Each drive wheel of an indoor robot moves up and down by 16 mm either way. The part wanted carries its gearmotor on two vertical shafts. Heights are from the wheel axis; "outboard" is from the gearhead's flange.

- Gearhead: 60 mm diameter, inboard of its flange; 40 mm pilot, four M5 threads on a 52 circle.
- Wheel: centre 33 outboard, hub face 10 outboard; 202 N standing, 15 N m peak.
- Shafts: 12 mm, 92 apart, 9 inboard of the flange.
- Bearings: two on each shaft, 21 x 57, with a 20 mm spacer between; lowest end at -29. Up to 450 N each. They mustn't be squeezed.
- Spring: 30 mm diameter, foot at +37, midway between the shafts; 209 N.
- Rubber buffers, 25 mm across, sit round the shafts at +108.
- Posts leave 128 mm of room along the robot.
- 80 a year.

Everything here depends on the gearhead's face standing true to the two bearing bores, so I mill one block of 6061, 122 x 137 x 34 mm, instead of joining plates.

Each pair of bearings shares one bore of 21.03 mm, 134 deep from below, so they line up. The 0.03 mm leaves room for retaining compound; a press fit would close the ball tracks. A 3 mm shoulder at the top stops the stack and carries the buffer.

The gearhead lies in a 62 mm pocket, open below, and is piloted in an 8 mm wall that ends 2 mm short of the wheel hub. Between pocket and bores 4.5 mm of metal is left, and as much outside them.

Above the pocket the middle is cut away to a saddle at +48, between two ears that hold the bearings. The spring stands there in a seat 31 mm wide and 11 deep, with 6 mm of metal left over the gearhead.

CAD program (OpenSCAD, mm):

```openscad
// Carrier.
// The gearbox lies in a pocket that is open below, and is piloted in the wall next to the wheel.
// Each ear has one bore for two linear bearings and their spacer; the spring stands in the saddle between the ears.
// y is the height over the wheel axis; z runs outboard from the block's inboard face, so the gearbox's flange is at z = 26.

$fn = 96;
eps = 0.01;

CLEAR_5 = 5.5;
CARRIER_T = 34;
CARRIER_W = 122;
CARRIER_LOW = 29;
CARRIER_WALL = 8;
SADDLE = 48;
SADDLE_R = 9;
GEARBOX_D = 60;
GEARBOX_PILOT = 40;
GEARBOX_PCD = 52;
POCKET_D = GEARBOX_D + 2;
LEAD_IN = 0.5;
GUIDE_PITCH = 92;
BUSH_D = 21;
BUSH_L = 57;
BUSH_SEAT = BUSH_D + 0.03;  // room for retaining compound; a press would close the ball tracks
SPACER_L = 20;
BUSH_SHOULDER = 3;
BUSH_STACK = 2 * BUSH_L + SPACER_L;
CARRIER_HIGH = BUSH_STACK + BUSH_SHOULDER - CARRIER_LOW;
GUIDE_CLEAR = 13;
SEAT_D = 31;
SEAT_DEPTH = 11;

module ring(pcd, count = 4, start = 45) {
    for (k = [0 : count - 1])
        rotate([0, 0, start + 360 * k / count])
            translate([pcd / 2, 0, 0])
                children();
}

// Bore up from z = 0, with a chamfered mouth
module bore(d, depth) {
    translate([0, 0, -eps])
        cylinder(h = depth + eps, d = d);
    translate([0, 0, -eps])
        cylinder(h = LEAD_IN + eps, r1 = d / 2 + LEAD_IN + eps, r2 = d / 2);
}

module profile() {
    difference() {
        translate([-CARRIER_W / 2, -CARRIER_LOW])
            square([CARRIER_W, CARRIER_LOW + CARRIER_HIGH]);
        translate([0, CARRIER_HIGH])
            offset(r = SADDLE_R)
                square([POCKET_D - 2 * SADDLE_R,
                        2 * (CARRIER_HIGH - SADDLE) - 2 * SADDLE_R], center = true);
    }
}

module carrier() {
    floor_z = CARRIER_T - CARRIER_WALL;
    difference() {
        linear_extrude(CARRIER_T)
            profile();

        // Gearbox pocket, open below
        translate([0, 0, -eps])
            linear_extrude(floor_z + eps)
                hull() {
                    circle(d = POCKET_D);
                    translate([0, -2 * CARRIER_LOW])
                        circle(d = POCKET_D);
                }

        // Gearbox pilot and screws
        translate([0, 0, floor_z]) {
            bore(GEARBOX_PILOT, CARRIER_WALL + eps);
            ring(GEARBOX_PCD)
                translate([0, 0, -eps])
                    cylinder(h = CARRIER_WALL + 2 * eps, d = CLEAR_5);
        }

        // Guide bores, from the bottom
        for (x = [-GUIDE_PITCH / 2, GUIDE_PITCH / 2])
            translate([x, -CARRIER_LOW, CARRIER_T / 2])
                rotate([-90, 0, 0]) {
                    bore(BUSH_SEAT, BUSH_STACK);
                    cylinder(h = CARRIER_LOW + CARRIER_HIGH + eps, d = GUIDE_CLEAR);
                }

        // Spring seat in the saddle
        translate([0, SADDLE, CARRIER_T / 2])
            rotate([90, 0, 0])
                bore(SEAT_D, SEAT_DEPTH);
    }
}

carrier();
```
